A flat cable and a suction hose come off a turning drive in hanging loops, and their fixed ends need a holder. It is screwed to two M3 standoffs at (±14, 0), together with the eared header in which the cable ends; x runs sideways, z up, and depth back from the standoffs' end face. A cable clamp behind it takes two M3 screws at (±10.5, -22). On a face at x = -26 that looks toward +x come three more M3 points: the hose's port at depth 17.5, z = -1; a hose clip at depth 10, z = -26; and the loop's clip at depth 40.5, z = -79. More than 40 mm below the datum, the drive sweeps a circle of 110 mm radius, whose axis lies at x = 26, 93.5 mm in front. The loop weighs under 0.2 N, but plugs and hose are pushed on by hand. 300 a year, in room air.

The clamp and the header look backward and the clips look sideways, so I use one sheet with one square bend. It is 2 mm 5052, laser-cut, with an inside bend radius of 2 mm.

- **Face, 47 by 36 mm.** It ends 31 mm below the standoffs, above the height at which the drive sweeps past.
- **Tab.** It runs back from the bend and holds the port and the hose clip.
- **Leg, 20 mm wide.** Only this goes further down, to 86 mm below the standoffs, for the loop's clip. Its near edge lies 26.5 mm behind the standoffs' end face, about 131 mm from the drive's axis, so some 20 mm stay free of the 110 mm circle.
- **Corner between tab and leg.** It has a 10 mm radius on the outside and 3 mm on the inside, so a pull on the loop meets no sharp notch.
- **Holes.** All seven are 3.4 mm, for M3.

The model, in build123d:

```python
"""Anchor plate.

The origin lies on the drive's axis, with y to the back and z up. The brief's datum is at x = -26, y = 93.5, z = -126.
"""

from build123d import *

UP = (0, 0, 1)
RIGHT = (1, 0, 0)
BACK = (0, 1, 0)
CLEARANCE = {2: 2.4, 2.5: 2.9, 3: 3.4, 4: 4.5, 5: 5.5, 6: 6.6}
BRACKET_TOP = -107
BRACKET_END = -115.5
BRACKET_MID = (BRACKET_TOP + BRACKET_END) / 2
LUG_X = -23
LUG_SCREW_PITCH = 12
DISC_Z = -119
DISC_T = 1
PLUG_PLATE_Y = 71.5
PLUG_PLATE_T = 2
POWER_PLUG_AT = (-63, -108)
POWER_PLUG_SCREWS = (-10, 10)
BASE_SOCKET_AT = (-26, -126)
BASE_SOCKET_SCREWS = (-14, 14)
STANDOFF_L = 20
ANCHOR_Y, ANCHOR_X, ANCHOR_Z, ANCHOR_TAB_Y = PLUG_PLATE_Y + PLUG_PLATE_T + STANDOFF_L, (-54, -7), (-157, -121), 117
FLAT_CLAMP_Z = -148
FLAT_CLAMP_SCREWS = (-10.5, 10.5)
PORT_AT, PORT_CLIP_Z = (111, -127), -152  # on the tab, outside the circle that the drive sweeps
P_CLIP_REACH = 6
TUBE_D = 3
LOOP_D, LOOP_END_AT = 6, (125, -205)
ANCHOR_LEG_Y, ANCHOR_LEG_END = (120, 140), -212  # the tab's leg holds the loop's fixed end outside the drive's circle
SENSOR_SCREWS = (-9.5, 9.5)


def pad(sketch, z0, z1, mode=Mode.ADD):
    extrude(Pos(0, 0, z0) * sketch, z1 - z0, dir=UP, mode=mode)


def both(size, middle=0):
    return middle - size / 2, middle + size / 2


def outline(points):
    """A polygon; a third number rounds that corner."""
    with BuildSketch() as shape:
        Polygon(*[p[:2] for p in points], align=None)
        for x, y, *radius in points:
            if radius:
                fillet(shape.vertices().sort_by_distance((x, y, 0))[0], radius[0])
    return shape.sketch


def bent_corner(t, inside):
    """A quarter ring about the origin, in the first quadrant."""
    with BuildSketch() as corner:
        Circle(inside + t)
        Circle(inside, mode=Mode.SUBTRACT)
        Rectangle(inside + t, inside + t, align=Align.MIN, mode=Mode.INTERSECT)
    return corner.sketch


ROTATION_SENSOR_Z = DISC_Z + DISC_T / 2
PLUG_PLATE_HOLES = [*[(x, BRACKET_MID) for x in both(LUG_SCREW_PITCH, LUG_X)], *[(POWER_PLUG_AT[0] + x, POWER_PLUG_AT[1]) for x in POWER_PLUG_SCREWS],
                    *[(0, ROTATION_SENSOR_Z + z) for z in SENSOR_SCREWS], *[(BASE_SOCKET_AT[0] + x, BASE_SOCKET_AT[1]) for x in BASE_SOCKET_SCREWS]]
ANCHOR_BEND_X = ANCHOR_X[0] + 2 * PLUG_PLATE_T
FLAT_CLAMP_HOLES = [(BASE_SOCKET_AT[0] + x, FLAT_CLAMP_Z) for x in FLAT_CLAMP_SCREWS]
PORT_CLIP_AT = (PORT_AT[0] - TUBE_D / 2 - P_CLIP_REACH, PORT_CLIP_Z)
LOOP_CLIP_AT = (LOOP_END_AT[0] + LOOP_D / 2 + P_CLIP_REACH, LOOP_END_AT[1])


def anchor_plate_face():
    """The flat part of the plate: x, height."""
    with BuildSketch() as face:
        add(outline([(ANCHOR_BEND_X, ANCHOR_Z[0]), *[(ANCHOR_X[1], z, 2) for z in ANCHOR_Z], (ANCHOR_BEND_X, ANCHOR_Z[1])]))
        with Locations(*PLUG_PLATE_HOLES[6:], *FLAT_CLAMP_HOLES):
            Circle(CLEARANCE[3] / 2, mode=Mode.SUBTRACT)
    return face.sketch


def anchor_plate_tab():
    """Beyond the bend: y, height."""
    root, (low, top), (near, far) = ANCHOR_Y + 2 * PLUG_PLATE_T, ANCHOR_Z, ANCHOR_LEG_Y
    with BuildSketch() as tab:
        add(outline([(root, top), (root, low), (near, low, 3), (near, ANCHOR_LEG_END, 2), (far, ANCHOR_LEG_END, 2), (far, low, 10), (ANCHOR_TAB_Y, top, 2)]))
        with Locations(PORT_AT, PORT_CLIP_AT, LOOP_CLIP_AT):
            Circle(CLEARANCE[3] / 2, mode=Mode.SUBTRACT)
    return tab.sketch


t = PLUG_PLATE_T
with BuildPart() as plate:
    extrude(Plane.XZ.offset(-ANCHOR_Y) * anchor_plate_face(), t, dir=BACK)
    pad(Pos(ANCHOR_BEND_X, ANCHOR_Y + 2 * t) * Rot(0, 0, 180) * bent_corner(t, t), *ANCHOR_Z)
    extrude(Plane.YZ.offset(ANCHOR_X[0]) * anchor_plate_tab(), t, dir=RIGHT)

result = plate.part
```
